Between a servo motor's shaft and its encoder spindle, this piece passes on the angle while letting the two axes lie slightly apart. The end faces are 1.2 mm apart, 24 and 23 mm in diameter. Each has a slot across it, 4 ± 0.03 mm wide and 4.7 mm deep, the two at right angles. The spindle's slot flares to 5 mm at its mouth, over the first 0.9 mm. The shaft also has a 60° centre, 10 mm wide at its mouth. The encoder is pushed on blind. It resolves 20 bits a turn, so any play would show. Speed is 4,000 rpm, temperature up to 110 °C; 12,000 a year.

Play of 0.05 mm at a radius of 10 mm would be 0.005 rad, over 800 counts, so a plain cross with clearance won't do. Each of the two crossed tongues is forked by a 1 mm slit, and pads at the prongs' tips measure 4.10 ± 0.05 mm over both. Even the narrowest pads in the widest slot are squeezed by 0.02 mm; the tightest pair is squeezed by 0.18 mm, which strains the prongs about 0.7 %.

PPS with 40 % glass stays stiff at 110 °C and slides on steel. It is injection moulded, parted between the tongues, with 0.6° draft on the tongues. The pads have none, so that they keep their width over the 3.4 mm up to their lead-ins.

The tongues are 4.5 mm high and 22 mm long, and stop 0.8 mm short of the slots' floors. For blind fitting, the pads have 20° lead-ins, and a cone 9.7 mm across lies loosely in the shaft's centre and keeps the slider in the middle.

The model, in CadQuery:

```python
"""Coupling slider. A cross of two forked tongues. The pad at the tip of each prong is sprung against the slot's flank, which leaves no backlash.

A cone lies loosely in the shaft's rear centre and keeps the slider in the middle while the encoder goes on."""

import math
import cadquery as cq

slider_d = 22
tongue_h = 4.5
slot_w = 4
pad_press = 0.1


def lean(height, angle):
    return height * math.tan(math.radians(angle))


rear_centre_d = 10

tip, width, slit, root, pad, pad_l, lead, cone_r = slider_d / 2, slot_w - 0.3, 1, 4.8, (slot_w + pad_press) / 2, 1.6, 1.1, rear_centre_d / 2 - 0.15
plan = (
    cq.Sketch()
    .rect(slider_d, width)
    .push([(root + tip / 2, 0), (-root - tip / 2, 0)])
    .slot(tip - slit, slit, mode="s")
    .reset()
)
tongue = cq.Workplane("XY").placeSketch(plan).extrude(tongue_h, taper=0.6)
for side in (-1, 1):
    section = [(side * v, z) for v, z in ((slit, 0), (pad, 0), (pad, tongue_h - lead), (pad - lean(lead, 20), tongue_h), (slit, tongue_h))]
    for x in (tip - 0.1 - pad_l / 2, 0.1 + pad_l / 2 - tip):
        tongue = tongue.union(
            cq.Workplane("YZ", origin=(x, 0, 0)).polyline(section).close().extrude(pad_l / 2, both=True)
        )

cone = (
    cq.Workplane("XZ")
    .polyline([(0, 0), (cone_r, 0), (cone_r - lean(tongue_h, 30), -tongue_h), (0, -tongue_h)])
    .close()
    .revolve(360, (0, 0), (0, 1))
)
core_pin = cq.Workplane("XY", origin=(0, 0, -tongue_h)).circle(2.4 / 2).extrude(tongue_h, taper=1.5)

result = (
    tongue.rotate((0, 0, 0), (1, 0, 0), 180)
    .union(tongue.rotate((0, 0, 0), (0, 0, 1), 90))
    .union(cone)
    .cut(core_pin)
)
```
